In a robotic mower the cutter motor hangs in a round cup that slides 40 mm up and down. This piece guides the cup and carries the turning sleeve that lifts it. Datum: cutter axis, z 0 on the chassis bosses (mm).

- Bosses: six, for 3.5 mm thread-forming screws, radius 68, at 15 degrees and every 60; locating pins 3.9 thick, 3 high, at 45 and 225 degrees.
- Rubber flange, 1.5 thick, on a ring of radius 58 to 61 at z -2.7: squeeze it to 1.2. Its bead, radius 60.8 to 63, rises to z -0.2; below, its folds reach in to radius 43.2.
- Cup: radius 40, thread ribs to radius 43 above z 13. Two ears 10 wide reach radius 46.7 at ±90 degrees and travel from z 5 to 49. Its two cables, 4 and 3 thick, leave side by side at 180 degrees and travel from z 7.5 to 47.5.
- Sleeve: stands at z 51.5, radius 44 to 47, load 15 N. Its tab, 5 wide, reaches radius 56, 4 to 10 above that; stop it after 300 degrees, against 8 N m.
- Damp; 20,000 a year.

The stops decide the material: 8 N m at a mean radius of 51.7 mm is 155 N on one post. With a 7 mm lever and a root about 9.6 x 3.8 mm, that makes 47 MPa. PA6-GF30 bears it about twice over.

Everything above the flange draws upward, so a plain two-part mould makes it. The ears' slots are 10.3 mm wide at the foot and open toward the top, as is the narrower slot, 9 mm, for the two cables. A short land of radius 40.25 near the flange guides the cup; higher up the bore widens to 43.6 and more, to clear the thread ribs.

The barrel's top edge carries the sleeve, and three rib tips centre it with 0.25 mm of room.

Under the flange a ring reaches down 1.5 mm and leaves the rubber its 1.2 mm. One pin hole is round and the other a slot, so the pins place the drum without fighting each other. The six screw holes, at 4.5 mm, have play.

The part in build123d (millimetres):

```python
"""Guide drum, about the cutter axis. Here z counts from the ground: the chassis bosses, z 0 in the brief, lie at z 114."""

import math
from build123d import *

DRAFT = 1.5
CLEAR = {2.2: 2.6, 2.9: 3.3, 3.5: 4, 4.2: 4.7, 3: 3.4, 4: 4.5, 5: 5.5, 6: 6.6}
DIAL_TURN = 300
CUP_R = 40
EAR_W = 10
DRUM_Z, DRUM_TOP, DRUM_R, DRUM_SCREW_R, DRUM_SCREWS, DRUM_PINS = 114, 165.5, 74, 68, range(15, 360, 60), (45, 225)
DRUM_HOLE, DRUM_SLOT = 4.5, 5.6
COLLAR_R = 58
COLLAR_Z = 111.3
BELLOWS_T = 1.5
SLEEVE_R = 47
STOP_TAB = 5
STOP_POST = 3.6
TUB_FLOOR = 100


def slope(degrees):
    return math.tan(math.radians(degrees))


def polar(r, degrees):
    return r * math.cos(math.radians(degrees)), r * math.sin(math.radians(degrees))


def oblong(length, width, r, x=0, y=0):
    return [(x + i * length / 2, y + j * width / 2, r) for i, j in ((1, 1), (-1, 1), (-1, -1), (1, -1))]


def outline(corners, z=0, inset=0, plane=Plane.XY):
    """A sketch from corners (x, y) or (x, y, radius), drawn in by inset, at height z over the plane."""
    points = [Vector(c[0], c[1], z) for c in corners]
    hand = math.copysign(1, sum(a.cross(b).Z for a, b in zip(points, points[1:] + points[:1])))
    turns = []
    for k, corner in enumerate(corners):
        come, go = (points[k] - points[k - 1]).normalized(), (points[(k + 1) % len(points)] - points[k]).normalized()
        at = points[k] + Vector(-(come + go).Y, (come + go).X) * (hand * inset / (1 + come.dot(go)))
        bend = math.atan2(come.cross(go).Z, come.dot(go))
        if len(corner) > 2 and corner[2]:
            r = max(corner[2] - inset * math.copysign(1, bend * hand), 0.3)
            leg = r * math.tan(abs(bend) / 2)
            turns.append([at - come * leg, at + (go - come).normalized() * (r / math.cos(bend / 2) - r), at + go * leg])
        else:
            turns.append([at])
    edges = []
    for turn, following in zip(turns, turns[1:] + turns[:1]):
        edges += [Edge.make_three_point_arc(*turn)] if len(turn) > 1 else []
        edges += [Edge.make_line(turn[-1], following[0])] if (turn[-1] - following[0]).length > 1e-6 else []
    return plane * Face(Wire(edges))


def tapered(corners, z0, z1, draft=DRAFT, inset=0, plane=Plane.XY):
    """An extrusion of the outline from z0 to z1 that narrows by the draft on its way."""
    ends = outline(corners, z0, inset, plane), outline(corners, z1, inset + abs(z1 - z0) * slope(draft), plane)
    return Solid.make_loft([end.outer_wire() for end in ends], ruled=True)


def profile(corners):
    """A half section (r, z) to revolve about z."""
    return outline(corners, plane=Plane.XZ)


def peg(d, z0, z1, draft=1, at=(0, 0)):
    """A round post or core pin of diameter d at z0, which narrows by the draft toward z1."""
    tip = d / 2 - abs(z1 - z0) * slope(draft)
    return Pos(at[0], at[1]) * Solid.revolve(profile([(0, z0), (d / 2, z0), (tip, z1), (0, z1)]), 360, Axis.Z)


def rib(start, end, root, tip, thickness=2):
    """A straight, drafted rib between two points of the plan, from its root to its tip."""
    a, b = Vector(start), Vector(end)
    half = Vector(0, 0, 1).cross(b - a).normalized() * (thickness / 2)
    return tapered([tuple(p)[:2] for p in (a - half, b - half, b + half, a + half)], root, tip, 0.6)


def inside_corners(part, least=0):
    """The edges, of the least length or more, in which two faces of the part meet in a sharp inside corner."""
    meeting = {}
    for face in part.faces():
        for edge in face.edges():
            meeting.setdefault(edge, []).append(face)
    normals = {edge: [face.normal_at(edge @ 0.5) for face in faces] for edge, faces in meeting.items() if len(faces) == 2 and edge.length > least}
    return ShapeList(edge for edge, (a, b) in normals.items() if a.get_angle(b) > 45 and part.is_inside(edge @ 0.5 + (a - b) * 0.05))


foot, bore, land = DRUM_Z + 3.5, CUP_R + 0.25, COLLAR_Z + 0.8 * BELLOWS_T
press = [(COLLAR_R - 0.1, DRUM_Z, 1), (COLLAR_R, land), (COLLAR_R + 2.4, land), (COLLAR_R + 2.5, DRUM_Z, 0.5)]
with BuildPart() as drum:
    revolve(profile([(bore + 0.1, TUB_FLOOR + 7.8), (42.2, TUB_FLOOR + 7.8), (42.35, DRUM_Z, 1), *press, (DRUM_R, DRUM_Z), (DRUM_R - 0.1, foot), (47.5, foot), (SLEEVE_R, DRUM_TOP), (44.1, DRUM_TOP), (43.6, foot), (bore + 0.5, foot), (bore, foot - 1)]), Axis.Z)
    add([tapered(oblong(EAR_W + 0.3, 120, 0), foot, DRUM_TOP, -0.5), tapered(oblong(30, 9, 0, -45), foot, DRUM_TOP, -0.5)], mode=Mode.SUBTRACT)
    for a in (0, 120, 240):  # ribs whose tips centre the sleeve
        add([rib(polar(45.5, a), polar(53, a), foot, DRUM_TOP, 3), rib(polar(SLEEVE_R + 0.25, a), polar(52.4, a), DRUM_TOP, DRUM_TOP + 3, 1.9)])
    for side in (-1, 1):  # end stops for the sleeve's tab
        y = side * (STOP_TAB + STOP_POST) / 2
        stop = tapered(oblong(11.5, STOP_POST, 0, 51.2, y), DRUM_TOP + 10, foot, -0.5) - tapered(oblong(10, 20, 0, 42.4), DRUM_TOP, DRUM_TOP + 11, -0.5)
        add(Rot(0, 0, side * DIAL_TURN / 2) * stop)
    fillet(inside_corners(drum.part).filter_by_position(Axis.Z, foot - 0.1, foot + 0.1), 1.2)
    fillet(inside_corners(drum.part, 40), 0.8)
    add([peg(DRUM_HOLE, DRUM_Z, foot, -1, polar(DRUM_SCREW_R, a)) for a in DRUM_SCREWS], mode=Mode.SUBTRACT)
    add(peg(CLEAR[3.5], DRUM_Z, foot, -1, polar(DRUM_SCREW_R, DRUM_PINS[0])), mode=Mode.SUBTRACT)  # one pin places the drum, and the other turns it by a slot
    add(Rot(0, 0, DRUM_PINS[1]) * tapered(oblong(DRUM_SLOT, CLEAR[3.5], CLEAR[3.5] / 2 - 0.1, DRUM_SCREW_R), DRUM_Z, foot, -1), mode=Mode.SUBTRACT)

result = drum.part
```
